We need the piece that joins the trainer's thin-walled arm frame to the hollow steel spigot it swivels on. Take the swivel axis as datum, looking along it.

The spigot has a 44 mm seat, 8 mm long, and a 58 mm shoulder in front of it. The frame is 3 mm steel and ends square against the other face. It is a channel reaching from 45 mm below the axis to 50 mm above, with its web's outer face 25 mm to the left and its flanges ending 36 mm to the right. A cheek plate closes the upper right, out to 39 mm.

A moulded cover leaves 54 mm above, 47 mm below and 60 mm to each side. A patient leaning on a handle puts 500 N on the frame, 92 mm behind this joint and 107 mm off the axis. One per trainer, 300 a year.

Through this joint pass 500 N × 92 mm = 46 N m of bending and 53.5 N m of twist, from a round spigot into 3 mm walls, most of which lie well outside it. A flat plate, much thicker than those walls, spreads the load. I take 8 mm S235, which also matches the length of the spigot's seat, so the shoulder rests on the plate's front face.

The plate is 80 mm wide and 95 mm high. Top and bottom are flush with the channel. On the left it stands 15 mm past the web, a ledge for a fillet weld, and on the right it just covers the cheek. The corners are rounded by 4 mm, and the whole stays inside the cover.

The hole is 44.3 mm, 0.15 mm all round, so the spigot drops in and stays square for welding. Everything is one laser cut.

The model, in CadQuery:

```python
"""End plate."""

import cadquery as cq

HEAD_Z = 888
END_PLATE_T = 8
SPIGOT_D = 44
ARM_Z = (843, 938)

y0, y1 = ARM_Z[0] - HEAD_Z, ARM_Z[1] - HEAD_Z

result = (
    cq.Workplane("XY")
    .center(0, (y0 + y1) / 2)
    .rect(80, y1 - y0)
    .extrude(END_PLATE_T)
    .edges("|Z")
    .fillet(4)
    .cut(cq.Workplane("XY").circle(SPIGOT_D / 2 + 0.15).extrude(END_PLATE_T))
)
```
